On one side, a robot's bending wrist is carried by this part, and a small drive shaft runs through it. Distances are along the bend axis from the wrist's centre.

The wrist body has a flat side at 26 mm with a Ø32 bore. The support bearing, 50 × 65 × 7, sits in the fork from 36 to 43 mm, and its inner ring belongs on this part. The drive shaft turns at up to 5,000 rpm in two 8 × 19 × 6 bearings, at 19 to 25 and 40 to 46 mm. They must not be drawn against each other. A 10 × 16 × 4 seal at 26 to 30 mm keeps the gears' grease from the belt. The belt pulley's rim begins at 48.5 mm.

Allow 600 N across the support bearing. The part must come off toward the belt side. 400 a year.

Everything here is round and on one axis, so it is turned from 6061-T6 and then only drilled and counterbored.

A Ø31.98 spigot, 7 mm long, centres it in the wrist body and carries the side load. The middle is Ø50.01, a light press in the support bearing. A Ø54 rim stops the bearing's inner ring when it is pressed on.

The two shaft bearings sit in Ø18.99 bores at either end. The outer bore is 0.2 mm deeper than its bearing, so the pair can't be drawn tight. The seal goes in through the inner bearing's bore and stops on a step to Ø14.

Four M3 screws on a 40 mm circle go in from the belt side. Their heads are sunk 6 mm, below the end face, so the pulley can sit close.

CAD program (FreeCAD, mm):

```python
"""Trunnion."""

import math
import FreeCAD as App
import Part
from FreeCAD import Vector

LEAD_IN = 0.5
CLEARANCE = {3: 3.4}
COUNTERBORE = {3: 6}
SLIP = 0.02
TIGHT = 0.01
END_ROOM = 0.2  # behind one outer ring of each wrist shaft, so that its two bearings are not drawn against each other


def polar(radius, angle):
    return radius * math.cos(math.radians(angle)), radius * math.sin(math.radians(angle))


def ring(count, circle, start=0.0):
    return [polar(circle / 2, start + k * 360 / count) for k in range(count)]


WRIST_HALF = 26
SMALL_BEARING = (8, 19, 6)
SIDE_BEARING = (50, 65, 7)
TRUNNION_SEAL = (10, 16, 4)
TRUNNION_SEAL_END = 30
BEARING_BORES = [(SMALL_BEARING[1] - TIGHT, 19, 25), (16, 25, 40 - END_ROOM), (SMALL_BEARING[1] - TIGHT, 40 - END_ROOM, 46)]

# A turned shape along z: rows of (diameter, from, to), outside and inside.
outer = [(32 - SLIP, 19, WRIST_HALF), (SIDE_BEARING[0] + TIGHT, WRIST_HALF, 43), (54, 43, 46)]
inner = [BEARING_BORES[0], (TRUNNION_SEAL[1], 25, TRUNNION_SEAL_END), (14, TRUNNION_SEAL_END, 40 - END_ROOM), BEARING_BORES[2]]

# Cap screws whose heads bear at `head_z`, and which clamp `grip` millimetres.
size, grip, sink = 3, 14, 6
head_z = 40
spots = ring(4, 40, 45)


def flank(rows, inside=False, lead=LEAD_IN):
    """The (radius, z) line of rows of diameters, with a lead-in on each edge that stands out."""
    way, points = -1 if inside else 1, []
    for k, (d, start, end) in enumerate(rows):
        for z, other, along in ((start, rows[k - 1] if k else None, 1), (end, rows[k + 1] if k + 1 < len(rows) else None, -1)):
            proud = way * (d - other[0]) / 2 if other else 2 * lead
            size = min(lead, (end - start) / 4) if proud >= 2 * lead else 0
            points += [(d / 2 - way * size, z), (d / 2, z + along * size)][::along] if size else [(d / 2, z)]
    return points


# Half the section, revolved about z
section = [Vector(r, 0, z) for r, z in flank(outer) + flank(inner, True)[::-1]]
profile = Part.Face(Part.makePolygon(section + section[:1]))
piece = profile.revolve(Vector(0, 0, 0), Vector(0, 0, 1), 360)

# Counterbored screw holes
over = 1.5
tools = []
for x, y in spots:
    tools.append(Part.makeCylinder(CLEARANCE[size] / 2, grip + sink + 2 * over, Vector(x, y, head_z - grip - over)))
    tools.append(Part.makeCylinder(COUNTERBORE[size] / 2, sink + over, Vector(x, y, head_z)))

result = piece.cut(tools)
Part.show(result)
```
